A tilting air cylinder hangs from the underside of a 60 mm square steel beam with 5 mm walls, and this part gives its upper rod end a thread to hold in. The rod end's ball centre must sit 56 mm below the beam's underside; its M16 stud points up, ends 66 mm above the ball centre and is threaded over its last 40 mm, with an 8 mm lock nut. The cylinder pushes up with 1,870 N and pulls down with 1,682 N, at up to 5.6° from the vertical, in a dry hall; 12 are needed a year.

The beam's 5 mm wall would give an M16 stud only two and a half turns, so the thread needs its own body. I turn it from S235 bar, which welds readily to the beam: 32 mm across and 30 mm long, leaving 8 mm of wall round the thread.

It passes through a hole in the beam's underside and stands 14 mm proud. That leaves a ring for the weld and keeps the lock nut's face away from it. The stud ends 10 mm above the underside, so 24 mm of thread is engaged. A 3 mm weld throat round the boss has π × 32 × 3 = 302 mm², and 1,870 N puts about 6 MPa on it. At 5.6° the push also has a side force of 1,870 × sin 5.6° = 182 N at the ball, 56 mm below the weld. Its 10,200 N mm, on a section modulus of π × 16² × 3 = 2,413 mm³, add about 4 MPa. That makes about 10 MPa in all, which is little for S235.

The M16 thread runs right through, so the tap clears. It is cut after welding, because heat would distort it. Both ends have 1 mm chamfers.

CAD program (CadQuery, mm):

```python
"""Anchor boss. z points up; z = 0 is its lower end, 14 mm below the beam's underside."""

import cadquery as cq

ANCHOR_D = 32
ANCHOR_L = 30

boss = (
    cq.Workplane("XY")
    .circle(ANCHOR_D / 2)
    .extrude(ANCHOR_L)
    .faces("<Z or >Z")
    .edges()
    .chamfer(1)
    .faces(">Z")
    .workplane(origin=(0, 0, ANCHOR_L))
    .hole(16)
)

result = boss
```
